We need the part that takes the ground when a 7 kg drone comes down under its parachute at 4.5 m/s, on stones or scrub. That is 71 J. Keep the mean deceleration near 35 g, which means about 30 mm of travel.

It is fixed under a flat, boat-shaped rim on the fuselage. Measured aft from the aircraft's nose, the rim runs from 188 to 628 mm; it is 106 mm wide. Eight drain holes of 3 mm open through the rim at 236, 332, 424 and 545 mm, 30 mm to each side of the middle. They must stay open. The tail skid's toe hangs 12 mm below the rim, and this part must touch first by at least 30 mm. It flies in rain and should be light and smooth to the wind. We need 60 a year.

The job is to crush by 30 mm and then still have something left, so I make the pad 46 mm deep. That also puts its sole 34 mm below the skid's toe.

It is moulded in foam, in a cavity with a core, and drawn straight down. The top is 431 × 101 mm, just inside the rim. The sides narrow to a flat sole 236 × 54 mm, which gives the wind a boat shape and the mould its draft.

Three pockets, 30 mm deep and 62 mm wide, open upward. They save mass and make the pad softer, over a 16 mm floor. Their sides have 6° of draft and their bottom edges are rounded by 4 mm. Four channels, 3 mm deep, cross the top under the drain holes and run out at the sides. Two of them lie on the 12 mm webs between the pockets. The foam's grade has to be settled by drop tests.

CAD program (FreeCAD, mm):

```python
"""Belly pad."""

import math
import FreeCAD as App
import Part
from FreeCAD import Vector

RIM_Z = 46
PAD = [(RIM_Z, 191, 622, 50.5), (42.5, 192, 620, 50.2), (32, 208, 596, 48), (16, 228, 560, 43.5), (6, 241, 534, 39), (1.5, 252, 517, 34), (0, 266, 502, 27)]  # z, front, back, half width
PAD_POCKETS, PAD_POCKET_DEPTH, DRAINS = [(250, 326), (338, 418), (430, 510)], 30, (236, 332, 424, 545)
Y = Vector(0, 1, 0)
Z = Vector(0, 0, 1)


def peg(start, way, d, length):
    return Part.makeCylinder(d / 2, length, start, way)


def spline(points, closed=False):
    curve = Part.BSplineCurve()
    curve.interpolate(Points=points, PeriodicFlag=closed, Parameters=[float(k) for k in range(len(points) + closed)])
    return curve.toShape()


def oval(angle, fullness):
    """A point of the unit oval: fullness 2 is a circle, 4 nearly a square."""
    c, s = math.cos(angle), math.sin(angle)
    size = (abs(c) ** fullness + abs(s) ** fullness) ** (1 / fullness)
    return c / size, s / size


def boat(z, front, back, half):
    """The plan of the belly pad and its rim: full at the bow, finer at the stern."""
    corners = [oval(a, 2.4 if math.cos(a) > 0 else 3.6) for a in (k * math.pi / 16 + 0.5 * math.pi for k in range(32))]
    return Part.Wire([spline([Vector((front + back + u * (back - front)) / 2, v * half, z) for u, v in corners], closed=True)])


def pad_body():
    hull = Part.makeLoft([boat(*row) for row in PAD[1:]], True, False, False, 8)
    rim = Part.makeLoft([boat(*row) for row in PAD[:2]], True, True)
    return hull.fuse(rim).removeSplitter()


def rounded_rectangle(x0, x1, width, r, z):
    y = width / 2 - r
    centres = [(x1 - r, y), (x0 + r, y), (x0 + r, -y), (x1 - r, -y)]
    arcs = [Part.makeCircle(r, Vector(cx, cy, z), Z, 90 * k, 90 * k + 90) for k, (cx, cy) in enumerate(centres)]
    edges = []
    for k, arc in enumerate(arcs):
        edges += [Part.makeLine(arcs[k - 1].Vertexes[-1].Point, arc.Vertexes[0].Point), arc]
    return Part.Wire(edges)


def pad_pockets():
    """Drafted pockets from above, with shallow drain channels across the pad between and beyond them."""
    out = []
    floor = RIM_Z - PAD_POCKET_DEPTH
    inset = (PAD_POCKET_DEPTH + 1) * math.tan(math.radians(6))
    for x0, x1 in PAD_POCKETS:
        top = rounded_rectangle(x0, x1, 62, 12, RIM_Z + 1)
        bottom = rounded_rectangle(x0 + inset, x1 - inset, 62 - 2 * inset, 12 - inset, floor)
        pocket = Part.makeLoft([top, bottom], True, True)
        out.append(pocket.makeFillet(4, [e for e in pocket.Edges if abs(e.CenterOfMass.z - floor) < 0.01]))
    return out + [peg(Vector(x, -70, RIM_Z + 1), Y, 8, 140) for x in DRAINS]


result = pad_body().cut(pad_pockets()).removeSplitter()
Part.show(result)
```
